- Keeps the latch of a drone's folding leg shut. The latch opens by 16°.
- Datum: the latch's pivot, a 4.95 mm pin. The space along it is 11 mm.
- On the latch it can push a thumb bar, 4.95 mm thick, 27.5 mm below the pivot.
- On the leg it can lean on a round body, 20.4 mm in diameter. That body's axis passes 14.5 mm from the pivot and leans 15° from the line between pivot and thumb bar.
- At the thumb bar it should give at least 3.5 N when shut and at most 7 N when open.
- Wet grass; thousands of openings.
- Yearly need: 6,000.

A torsion spring round the pivot needs no seat of its own. It is wound from 1.2 mm stainless spring steel 301, which stands the wet.

The coil has about 5.5 turns at a mean diameter of 6.6 mm. That leaves 0.2 mm all round the pin, so it can tighten as it winds up. At 1.4 mm pitch it is 8.9 mm long, within the 11 mm.

One leg, 16 mm long, leans on the round body. The other is 30 mm, just enough to pass the thumb bar at 27.5 mm.

The shape is set out as the spring sits in the shut latch. It is bent with its legs 45° wider. At 190,000 x 1.2⁴ / (64 x 6.6 x 6.2 x 57.3) = 2.6 N mm per degree, legs counted, that gives 118 N mm shut and 160 N mm after 16° more: 4.3 and 5.8 N at the thumb bar.

The model, in FreeCAD:

```python
"""Latch spring, as it sits in the shut latch.

The pivot runs along Z, with the middle of the coil at the origin. The short leg points to -Y; the thumb bar lies 19 degrees from there, toward -X.
"""

import math
import FreeCAD as App
import Part
from FreeCAD import Vector

SPLAY = 15
HEAD_D = 20.4
LATCH_U = -14.5
SPACER_D = 4.95
THUMB_DROP = 27.5
SPRING_WIRE, SPRING_R, SPRING_PITCH, SPRING_TURNS = 1.2, 3.3, 1.4, 5
SPRING_LEGS = (16, 30)


def turned(point, angle):
    c, s = math.cos(math.radians(angle)), math.sin(math.radians(angle))
    return (point[0] * c - point[1] * s, point[0] * s + point[1] * c)


SPRING_TIP_Y = SPRING_PITCH * (SPRING_TURNS + 0.5) / 2
SPRING_LEAN = SPLAY + math.degrees(math.asin((-LATCH_U - SPRING_R - math.sqrt(((HEAD_D + SPRING_WIRE) / 2) ** 2 - SPRING_TIP_Y**2)) / SPRING_LEGS[0]))
SPRING_WRAP = 360 * SPRING_TURNS + 180 + math.degrees(math.asin((SPRING_R + (SPACER_D + SPRING_WIRE) / 2) / THUMB_DROP)) - SPRING_LEAN


def spring_path():
    height = SPRING_PITCH * SPRING_WRAP / 360
    coil = Part.makeHelix(SPRING_PITCH, height, SPRING_R).Edges[0]
    coil = coil.translated(Vector(0, 0, -height / 2))
    legs = []
    for end, sense, length in zip((0, 1), (-1, 1), SPRING_LEGS):
        outward = Vector(*turned((0, sense), end * SPRING_WRAP), 0)
        param = coil.LastParameter if end else coil.FirstParameter
        joint = coil.valueAt(param)
        bend = joint + outward * SPRING_WIRE
        tip = joint + outward * length
        # Both legs are drawn in the running direction of the wire
        tangents = [coil.tangentAt(param), outward * sense][::sense]
        blend = Part.BSplineCurve()
        blend.interpolate(Points=[joint, bend][::sense], InitialTangent=tangents[0], FinalTangent=tangents[1])
        line = Part.LineSegment(*[bend, tip][::sense])
        legs.append([blend.toShape(), line.toShape()][::sense])
    return Part.Wire(legs[0] + [coil] + legs[1])


path = spring_path()
first = path.Edges[0]
start = first.valueAt(first.FirstParameter)
direction = first.tangentAt(first.FirstParameter)
profile = Part.Wire([Part.Circle(start, direction, SPRING_WIRE / 2).toShape()])
spring = path.makePipeShell([profile], True, False)

result = spring
Part.show(result)
```
